- Outer cover of a window cleaning robot; 60,000 a year. Datum: face centre, Z from the glass, mm.
- Chassis: 215 square, R6, seam Z20; lip 209.6 square, 3 high. Four 2.9 screws from below at (±96.8, ±76), seats Z44.
- Handle dish: 74 × 166, R27, top Z60, flange Z57.5; screws (±40, ±74), Z51.5.
- Cord holder: 22 wide at X−56, lower edge; seat Z45; screws (−74, −94), (−38, −94), (−59.5, −53).
- Rope pin: 6 mm, at (−59.5, −64), Z44.5 to 58.5, the rope's eye on it up to Z54; 400 N toward −Y, and as much again through the cord holder.
- Window: 36 × 19 × 1.2 at (−69, 70); board screws 13 above and below, Z51; behind it a receiver at X−80.5 and lamps at X−72, −64 and −56.
- Speaker: 28 mm at (64.5, 70), seat Z56.5.
- Leads of handle, speaker and window board: along X−79, Z47 to 54, up to 2.7 thick; to be held away from the fan.
- Hold down: spray plates, Y±99, tops Z47.5; battery pad, (−94, 0), top Z54.6.
- Sprays cross both end walls at X0, Z33; fan air leaves the sides at Y±46.
- Handle pull 70 N. Splashes, sunlight.

One shell has to carry the handle, the lead's holder and the rope's load, so I mould it in ABS, stabilised against sunlight, with a 2.5 mm wall and 1° of draft, parted at the rim. Bosses for all screws hang from the ceiling and point the same way as the mould opens.

The air notches are cut into the rim, 44 mm long and 2.5 mm high, and so need no slides. Only the two spray ports do. They flare outward, to clear the spray.

The rope pin gets a 12 mm boss. Over about 3.2 mm of full contact, 400 N presses with 400 / (6 × 3.2) = 21 MPa. The notch for lead and rope has a 0.7 mm bevel at the face, so that no sharp edge meets the rope there. A rope pulled sideways or toward the glass in a fall bends round the notch's two upright edges in the end wall and the edge of its floor at Z45. The bevel doesn't reach these, and square they could cut the rope, so all three are rounded on the outside: the floor's edge to 1 mm, the upright ones to 1.5 mm up to Z57.8. Above that the wall slopes back to the face, and their rounding runs out just under the bevel. The styling step, alike on all four sides, rises far enough out to stay below Z44 beside the notch. So the rounding ends in the plain wall, and doesn't cut a new edge into the step.

Ribs 1.5 mm thick stiffen the flat areas beside the handle; that is 60 % of the wall, which limits sink marks. Longer ribs reach down to the battery pad and the spray plates.

The model, in FreeCAD:

```python
"""Cover."""

import math
import FreeCAD as App
import Part
from FreeCAD import Vector

DRAFT = 1
RIB_DRAFT = 0.6
RIB = 1.5
SCREW_PILOT = 2.35
SCREW_BOSS = 6.2
SMALL_PILOT = 1.8
SMALL_BOSS = 5
SIDE, CORNER = 215, 6
SEAM_Z = 20
FACE_Z = 60
WALL = 2.5
CEILING_Z = FACE_Z - WALL
FACE_BEVEL = 2.2
STEP, STEP_HIGH_Z, STEP_LOW_Z, STEP_FLAT, STEP_RAMP, STEP_BLEND = 1.3, 52.5, 42.5, 66, 22, 25  # the step rises clear of the notch's rounded edges
VENT_L, VENT_H, VENT_Y = 44, 2.5, 46
WINDOW_AT, WINDOW_W, WINDOW_H, WINDOW_R, WINDOW_T = (-69, 70), 36, 19, 4, 1.2
RECEIVER_X, LAMP_X = -11.5, (-3, 5, 13)  # from the window's middle
SPEAKER_AT, SPEAKER_D, SPEAKER_Z = (64.5, 70), 28, CEILING_Z - 1
SLOT_L, SLOT_W, SLOT_PITCH, SLOT_ROW, SLOT_PAIR = 7.2, 1.5, 8.7, 4.6, 11.6
NOTCH_X, NOTCH_W, NOTCH_Y, NOTCH_Z = -56, 22, -101.3, 45
TOWER_X, TOWER_Y, TOWER_Z = 96.8, 76, 44  # the cover's screws
COVER_RIBS_X, COVER_RIBS_Y, COVER_RIB_H = (66, 88), (-66, -42, -16, 16, 46), 3.4
INDICATOR_SCREW = 13
INDICATOR_Z = 51
HARNESS_X = -79
HARNESS_Z = 45
HARNESS_SLOT = 3
DISH_W = 74
DISH_L = 166
DISH_R = 27
DISH_SCREW_X, DISH_SCREW_Y, DISH_SCREW_Z = 40, 74, 51.5
ROPE_D = 4
ROPE_X = -59.5
ANCHOR_AT, ANCHOR_Z, ANCHOR_D, ANCHOR_L, ANCHOR_BOSS = (ROPE_X, -64), 44.5, 6, 14, 12
EYE_AT_Z = 52
EYE_ROOM = ROPE_D + 0.4
HOLDER_SCREWS = [(NOTCH_X - 18, -94), (NOTCH_X + 18, -94), (ROPE_X, -53)]
FLOOR_RIB_Z = 19.6
BATTERY_X = -94
BATTERY_H = 32
BATTERY_PAD = 3
NOZZLE_Y, NOZZLE_Z, NOZZLE_HOLE, NOZZLE_TILT = 99.7, 36.5, 12, 15  # the sprays meet the glass 135 mm ahead
NOZZLE_D = 21.6
NOZZLE_PLATE_W = 34
DISC_Z = -4.6


def four(x, y):
    return [(x, y), (-x, y), (-x, -y), (x, -y)]


TOWERS = four(TOWER_X, TOWER_Y)
DISH_SCREWS = four(DISH_SCREW_X, DISH_SCREW_Y)
INDICATOR_SCREWS = [(WINDOW_AT[0], WINDOW_AT[1] + side * INDICATOR_SCREW) for side in (-1, 1)]
YZ = App.Rotation(Vector(1, 1, 1), 120)  # turns x, y to y, z


def outline(*corners, z=0):
    """A polygon, anticlockwise; a third number rounds that corner."""
    points = [Vector(corner[0], corner[1], z) for corner in corners]
    turns = []
    for i, corner in enumerate(corners):
        point = points[i]
        radius = corner[2] if len(corner) == 3 else 0
        if not radius:
            turns.append((point, None, point))
            continue
        back = (points[i - 1] - point).normalize()
        ahead = (points[(i + 1) % len(points)] - point).normalize()
        half = back.getAngle(ahead) / 2
        inward = (back + ahead).normalize()
        start = point + back * (radius / math.tan(half))
        end = point + ahead * (radius / math.tan(half))
        middle = point + inward * (radius / math.sin(half) - radius)
        turns.append((start, Part.Arc(start, middle, end).toShape(), end))
    edges = []
    for i, (start, arc, end) in enumerate(turns):
        edges.append(Part.LineSegment(turns[i - 1][2], start).toShape())
        if arc:
            edges.append(arc)
    return Part.Wire(edges)


def rounded(width, length, radius, at=(0, 0), z=0):
    return outline(*[(at[0] + x, at[1] + y, radius) for x, y in four(width / 2, length / 2)], z=z)


def prism(width, length, radius, z0, z1, draft=DRAFT, at=(0, 0), bevel=0):
    """The rounded rectangle at z0, narrowing by the draft toward z1, where bevel chamfers the edge."""
    inset = abs(z1 - z0) * math.tan(math.radians(draft))
    end = rounded(width - 2 * inset, length - 2 * inset, radius - inset if radius else 0, at, z1)
    block = Part.makeLoft([rounded(width, length, radius, at, z0), end], True, True)
    if bevel:
        block = block.makeChamfer(bevel, [e for e in block.Edges if abs(e.CenterOfMass.z - z1) < 0.001])
    return block


def posts(spots, d, z0, z1):
    """Round bosses, d across at z0, narrowing by the draft down to z1."""
    end = d / 2 - (z0 - z1) * math.tan(math.radians(RIB_DRAFT))
    return [Part.makeCone(end, d / 2, z0 - z1, Vector(x, y, z1)) for x, y in spots]


def holes(spots, d, z0, z1, draft=0, lead=0):
    """Holes from their mouth at z0 to z1, with a lead-in chamfer."""
    mouth = [(d / 2 + lead, z0), (d / 2, z0 + math.copysign(lead, z1 - z0))] if lead else [(d / 2, z0)]
    core = turned((0, z0), *mouth, (d / 2 - abs(z1 - z0) * math.tan(math.radians(draft)), z1), (0, z1))
    return [core.translated(Vector(x, y, 0)) for x, y in spots]


def pilots(spots, d, z0, z1):
    """Cored holes for thread-forming screws."""
    return holes(spots, d, z0, z1, RIB_DRAFT, 0.3)


def ribs(lines, z0, z1, thick=RIB):
    """Straight ribs along x or y, each from one point to another, rooted at z0."""
    return [
        prism(abs(b[0] - a[0]) or thick, abs(b[1] - a[1]) or thick, 0, z0, z1, RIB_DRAFT, ((a[0] + b[0]) / 2, (a[1] + b[1]) / 2))
        for a, b in lines
    ]


def lead_forks(spots, slot, z0, z1, bottom):
    """Tabs rooted at z0, slotted from their tip at z1 down to the bottom; the leads are pushed into the slot."""
    fork = prism(slot + 5, 1.8, 0, z0, z1, RIB_DRAFT)
    fork = fork.cut(prism(slot + 0.2, 4, 0, z1, bottom, RIB_DRAFT))
    fork = fork.cut(prism(slot + 1.4, 6, 0, z1, z1 + math.copysign(1.2, z0 - z1), 30))
    return [fork.translated(Vector(x, y, 0)) for x, y in spots]


def turned(*profile):
    """A profile of (radius, z) points revolved about Z."""
    points = [Vector(r, 0, z) for r, z in profile]
    face = Part.Face(Part.makePolygon(points + points[:1]))
    return face.revolve(Vector(0, 0, 0), Vector(0, 0, 1), 360)


def cover_form(inset):
    """The cover's outer body, or the same body that much further in."""
    side, corner, foot = SIDE - 2 * inset, CORNER - inset, SEAM_Z - bool(inset)
    high, low = STEP_HIGH_Z - inset, STEP_LOW_Z - inset
    lean = (high - STEP - foot) * math.tan(math.radians(DRAFT))
    wall_x = side / 2 - lean - STEP
    form = prism(side, side, corner, foot, high - STEP)
    form = form.fuse(prism(side - 2 * lean, side - 2 * lean, corner - lean, high - STEP, high + 0.5, 45))
    ramp = [(STEP_FLAT, low, STEP_BLEND), (STEP_FLAT + STEP_RAMP, high, STEP_BLEND), (STEP_FLAT + STEP_RAMP + 10, high + 1.2)]  # the styling step dips on each side
    dip = Part.Face(outline(*ramp, (0, high + 4), *[(-y, *rest) for y, *rest in ramp[::-1]]))
    dip.Placement = App.Placement(Vector(wall_x - 1, 0, 1), YZ)
    scoop = dip.extrude(Vector(1, 0, -1).normalize() * 6)
    for turn in (0, 90, 180, 270):
        form = form.cut(scoop.rotated(Vector(0, 0, 0), Vector(0, 0, 1), turn))
    upper = prism(side - 2 * STEP, side - 2 * STEP, corner - STEP, foot + 1, FACE_Z - inset, bevel=FACE_BEVEL - 0.7 * inset)
    return form.fuse(upper).removeSplitter()


PORT = Vector(0, SIDE / 2 - 4, NOZZLE_Z - (SIDE / 2 - NOZZLE_Y - DISC_Z) * math.tan(math.radians(NOZZLE_TILT)))


def nozzle_port():
    """The flared opening in the upper wall that a spray leaves by."""
    return Part.makeCone(NOZZLE_HOLE / 2 - 1.5, NOZZLE_HOLE / 2 + 1.5, 6, PORT, Vector(0, 1, 0))


def notch_lips():
    """What is taken off the notch's edges on the outside of the end wall, to round them for the rope."""
    foot, lean = NOTCH_Z - 2, math.tan(math.radians(DRAFT))
    side_x = NOTCH_W / 2 + 0.2 - (FACE_Z + 1 - foot) * lean  # the notch's side and the wall's outside, at the foot
    wall_y = SIDE / 2 - STEP - (foot - SEAM_Z - 1) * lean
    width = NOTCH_W + 3.4
    lips = Part.makeBox(width, 5, FACE_Z - NOTCH_Z + 1, Vector(NOTCH_X - width / 2, -wall_y - 3, NOTCH_Z - 1))
    # Less the rounded wall that stays beside the notch and under its floor, 0.01 proud so that the flat faces are left alone
    for side in (-1, 1):
        jamb = Part.Face(rounded(6.02, 6.02, 1.5, (NOTCH_X + side * (side_x + 3), 3 - wall_y), foot))
        lips = lips.cut(jamb.extrude(Vector(side * lean, lean, 1) * (FACE_Z + 1 - foot)))  # leans with the draft of both faces
    sill = Part.Face(outline((-wall_y - 0.01, foot), (5 - wall_y, foot), (5 - wall_y, NOTCH_Z + 0.01), ((NOTCH_Z - foot) * lean - wall_y - 0.01, NOTCH_Z + 0.01, 1)))
    sill.Placement = App.Placement(Vector(NOTCH_X - 15, 0, 0), YZ)
    return lips.cut(sill.extrude(Vector(30, 0, 0)))


def speaker_slot(x, y):
    """A round-ended slot through the face, centred on x, y."""
    r = SLOT_W / 2
    s = SLOT_L / 2 - r
    wire = Part.Wire([
        Part.LineSegment(Vector(-s, -r, 0), Vector(s, -r, 0)).toShape(),
        Part.Arc(Vector(s, -r, 0), Vector(s + r, 0, 0), Vector(s, r, 0)).toShape(),
        Part.LineSegment(Vector(s, r, 0), Vector(-s, r, 0)).toShape(),
        Part.Arc(Vector(-s, r, 0), Vector(-s - r, 0, 0), Vector(-s, -r, 0)).toShape(),
    ])
    return Part.Face(wire).extrude(Vector(0, 0, WALL)).translated(Vector(x, y, CEILING_Z))


def make_cover():
    root = CEILING_Z + 0.1
    cover = cover_form(0).cut(cover_form(WALL))
    # Stiffening ribs, screw bosses and seats
    for added in (
        ribs([((side * (DISH_W / 2 + 5), y), (side * (SIDE / 2 - 3), y)) for side in (-1, 1) for y in COVER_RIBS_Y], root, root - COVER_RIB_H),
        ribs([((side * x, COVER_RIBS_Y[0]), (side * x, COVER_RIBS_Y[-1])) for side in (-1, 1) for x in COVER_RIBS_X], root, root - COVER_RIB_H + 0.4),
        ribs([((BATTERY_X - 6, y), (BATTERY_X + 6, y)) for y in (-8, 8)], root, FLOOR_RIB_Z + BATTERY_H + BATTERY_PAD - 0.9),
        ribs([((x, y), (x, math.copysign(NOZZLE_Y - 4, y))) for x, y in four(NOZZLE_PLATE_W / 2 - 2, SIDE / 2 - 4)], root, NOZZLE_Z + NOZZLE_D / 2 + 0.3, 1.6),
        lead_forks([(HARNESS_X, y) for y in COVER_RIBS_Y[1:4]], HARNESS_SLOT, root, HARNESS_Z, root - COVER_RIB_H),
    ):
        cover = cover.fuse(added).removeSplitter()
    for spots, end in ((TOWERS, TOWER_Z), (DISH_SCREWS, DISH_SCREW_Z), (HOLDER_SCREWS, NOTCH_Z)):
        cover = cover.fuse(posts(spots, SCREW_BOSS, root, end)).removeSplitter()
        cover = cover.cut(pilots(spots, SCREW_PILOT, end, CEILING_Z + 0.5))
    cover = cover.fuse(posts(INDICATOR_SCREWS, SMALL_BOSS, root, INDICATOR_Z)).removeSplitter()
    cover = cover.cut(pilots(INDICATOR_SCREWS, SMALL_PILOT, INDICATOR_Z, CEILING_Z))
    cover = cover.fuse(posts([ANCHOR_AT], ANCHOR_BOSS, root, EYE_AT_Z + EYE_ROOM / 2 + 0.2)).removeSplitter()
    cover = cover.cut(holes([ANCHOR_AT], ANCHOR_D + 0.15, root - COVER_RIB_H, ANCHOR_Z + ANCHOR_L + 0.1, lead=0.5))
    cover = cover.fuse(posts([SPEAKER_AT], SPEAKER_D + 3, root, SPEAKER_Z - 1.8)).removeSplitter()
    cover = cover.cut(holes([SPEAKER_AT], SPEAKER_D + 0.3, SPEAKER_Z - 1.8, SPEAKER_Z, lead=0.3))
    cover = cover.cut(holes([SPEAKER_AT], SPEAKER_D - 2.6, SPEAKER_Z, CEILING_Z))
    # Indicator window's pocket, with holes for the receiver and three lamps
    cover = cover.fuse(prism(WINDOW_W + 3, WINDOW_H + 1.6, WINDOW_R + 1, root, CEILING_Z - 0.7, at=WINDOW_AT)).removeSplitter()
    cover = cover.cut(prism(WINDOW_W + 0.2, WINDOW_H + 0.2, WINDOW_R + 0.1, FACE_Z, FACE_Z - WINDOW_T, 0, WINDOW_AT))
    cover = cover.cut(holes([(WINDOW_AT[0] + RECEIVER_X, WINDOW_AT[1])], 8, FACE_Z, CEILING_Z - 1))
    cover = cover.cut(holes([(WINDOW_AT[0] + x, WINDOW_AT[1]) for x in LAMP_X], 4, FACE_Z, CEILING_Z - 1))
    # Speaker slots in rows of two, three and two
    slots = [(x, 0) for x in (-SLOT_PITCH, 0, SLOT_PITCH)] + four(SLOT_PAIR / 2, SLOT_ROW)
    cover = cover.cut([speaker_slot(SPEAKER_AT[0] + x, SPEAKER_AT[1] + y) for x, y in slots])
    cover = cover.cut(prism(DISH_W + 0.3, DISH_L + 0.3, DISH_R + 0.15, FACE_Z, CEILING_Z, 0))
    cover = cover.cut(prism(NOTCH_W + 0.4, 12, 2, FACE_Z + 1, NOTCH_Z, at=(NOTCH_X, NOTCH_Y - 6)))
    cover = cover.cut(prism(NOTCH_W + 1.8, 13.4, 2.7, FACE_Z, FACE_Z - 1, 45, (NOTCH_X, NOTCH_Y - 6)))  # no sharp edge for the rope at the face
    cover = cover.cut(notch_lips())  # the rope is drawn round these edges in a fall
    cover = cover.cut([prism(8, VENT_L, 0, SEAM_Z, SEAM_Z + VENT_H, 15, at) for at in four(SIDE / 2, VENT_Y)])
    port = nozzle_port()
    cover = cover.cut([port, port.rotated(Vector(0, 0, 0), Vector(0, 0, 1), 180)])
    return cover.removeSplitter()


result = make_cover()
Part.show(result)
```
